- Turns a motor's rotation into the nodding of a pump's wobble plate, at 5,500 rpm in short bursts.
- Datum: motor's face, on the shaft axis.
- Shaft: 2 mm, with a flat 0.5 from its axis, ending at 5.5. The motor's boss stands 1.7 high.
- Wobble pin: hardened steel, 1.5 mm. Its line leans 15° and crosses the shaft's axis at 14.9. The pin's end lies 8.9 from that crossing and rests on a 1.5 steel ball. The plate's hub, 4 across, ends 2.4 from the crossing.
- Room: radius 5 on the side where the pin's foot lies, 4 opposite.
- Load: up to 4.7 N at 7.2 radius on the plate; 2.5 mN·m running, 15 stalled.
- Greased once, for life. 20,000 a year.

The pin turns in this part at full motor speed, so I choose acetal, which slides well on hardened steel.

It is moulded with a D-shaped bore, 1.95 across and 3.2 deep, pressed on the 2 mm shaft. The flat carries the torque and faces the pin's hole, which leaves about 1.2 mm between the two.

The pin's hole leans 15° to the mould's opening, so it is drilled afterwards in a slanted jig. It is 1.6 across and holds 6.1 of the pin; the steel ball lies in the drill's point. The throw round it is a slot shape, 6 × 3.9, cut off square to the pin and 0.4 short of the plate's hub.

The cup's 4.7 × 7.2 = 34 N·mm becomes about 8 N at each end of the hole, or 1.8 MPa on average. With grease and short bursts that should serve, but wear needs a life test.

CAD program (build123d, mm):

```python
"""Crank. z = 0 at its end next to the motor, CRANK_Z = 2.3 in front of the motor's face; z runs away from the motor."""

from math import degrees, radians, sin, tan
from build123d import *

DRAFT = tan(radians(0.6))  # of deep moulded walls
LOW = (Align.CENTER, Align.CENTER, Align.MIN)
HIGH = (Align.CENTER, Align.CENTER, Align.MAX)
WOBBLE_Z = 14.9
WOBBLE_TILT = 15
WOBBLE_HUB_L = 2.4
PIN_D = 1.5
PIN_L = 9.5
PIN_SEAT = 3
PIN_PLAY = 0.1
THRUST_BALL_D = 1.5
CRANK_D, CRANK_H, CRANK_Z, CRANK_GAP, CRANK_PRESS = 6, 4.2, 2.3, 0.4, 0.05
THROW_W, THROW_L, THROW_X = 3.9, 6, 1.5
SHAFT_D, SHAFT_L, SHAFT_FLAT = 2, 5.5, 0.5  # the short pump shaft, ordered to 0.1 with its end play taken up, and the flat's distance from the axis
CRANK_PIN = Plane(Pos(0, 0, WOBBLE_Z - CRANK_Z) * Rot(0, -WOBBLE_TILT, 0))
CRANK_FACE = CRANK_PIN.offset(-WOBBLE_HUB_L - CRANK_GAP)
PIN_HOLE = PIN_D + PIN_PLAY
PIN_HOLE_POINT = PIN_HOLE / 2 / tan(radians(59))
PIN_HOLE_DEPTH = PIN_L - PIN_SEAT - CRANK_GAP + THRUST_BALL_D / 2 * (1 + 1 / sin(radians(59))) - PIN_HOLE_POINT


def make_crank_blank():
    """As moulded: a hub with a D-shaped bore, and the throw with its slanted face. The flat carries the torque; the shaft's end and the pin shut it in."""
    with BuildPart() as blank:
        Cone(CRANK_D / 2, CRANK_D / 2 - CRANK_H * DRAFT, CRANK_H, align=LOW)
        with BuildSketch(), Locations((THROW_X, 0)):
            SlotOverall(THROW_L, THROW_W)
        extrude(amount=WOBBLE_Z, taper=degrees(DRAFT))
        split(bisect_by=CRANK_FACE, keep=Keep.BOTTOM)
        with BuildSketch():
            Circle((SHAFT_D - CRANK_PRESS) / 2)
            with Locations((SHAFT_FLAT, 0)):
                Rectangle(SHAFT_D, SHAFT_D, align=(Align.MIN, Align.CENTER), mode=Mode.SUBTRACT)
        extrude(amount=SHAFT_L - CRANK_Z, mode=Mode.SUBTRACT)
        chamfer(blank.faces().sort_by(Axis.Z)[0].inner_wires()[0].edges(), 0.25)
    return blank.part


with BuildPart() as crank:
    add(make_crank_blank())
    with Locations(CRANK_FACE):
        CounterSinkHole(PIN_HOLE / 2, PIN_HOLE / 2 + 0.25, PIN_HOLE_DEPTH, 90)
    with Locations(CRANK_FACE.offset(-PIN_HOLE_DEPTH)):
        Cone(0, PIN_HOLE / 2, PIN_HOLE_POINT, align=HIGH, mode=Mode.SUBTRACT)

result = crank.part
```
